- Holds a clear film, 0.125 mm thick, over the display and keys in the painted steel wall of a light panel.
- Datum: the centre of the display window, 26 mm wide and 20 high.
- Above and below it, at ±29 mm, the wall has an upright slot, 16 mm wide and 30 long with round ends. Two keys stand behind each.
- Key tips end 0.1 mm below the wall's outer face. The film must not touch them at rest and is pressed with 3 to 7 N.
- Four standoffs, 4.2 mm across, end in the wall at (±17.5, ±56) and stay uncovered.
- Dust must not get in round the edge.
- One per panel: 4,000 a year.

This is a double-sided adhesive frame, die cut from white PET. Its thickness sets the feel of the keys: 0.2 mm, plus the 0.1 by which the tips lie back, holds the film 0.3 mm clear. A light press closes that gap.

The openings repeat those of the wall, so no adhesive is bare over the display or the keys. Each pair of keys shares one slot, which keeps a 4 mm web between slot and window.

The outline is 44 x 100 mm with 4 mm corners. That leaves at least 9 mm of adhesive at the sides and 6 at the ends to seal out dust, and stays nearly 4 mm clear of the standoffs. The frame is the same either way up, so it can't be stuck on upside down.

The part in CadQuery (millimetres):

```python
"""Keypad spacer. Adhesive on both faces; it holds the film on the case and clear of the keys."""

import cadquery as cq

WINDOW, KEYS_Y, KEY_SLOT_W = (26, 20), (36, 22, -22, -36), 16  # a slot round each pair of keys, the same either way up
KEYPAD = (44, 100)
KEYPAD_R = 4
SPACER_T = 0.2
KEY_SLOT_L, KEY_SLOTS = KEYS_Y[0] - KEYS_Y[1] + KEY_SLOT_W, [(0, sum(pair) / 2) for pair in (KEYS_Y[:2], KEYS_Y[2:])]

spacer = (
    cq.Workplane("XY")
    .box(*KEYPAD, SPACER_T, centered=(True, True, False))
    .edges("|Z")
    .fillet(KEYPAD_R)
    .faces(">Z")
    .workplane(origin=(0, 0, SPACER_T))
    .rect(*WINDOW)
    .pushPoints(KEY_SLOTS)
    .slot2D(KEY_SLOT_L, KEY_SLOT_W, 90)
    .cutThruAll()
)

result = spacer
```
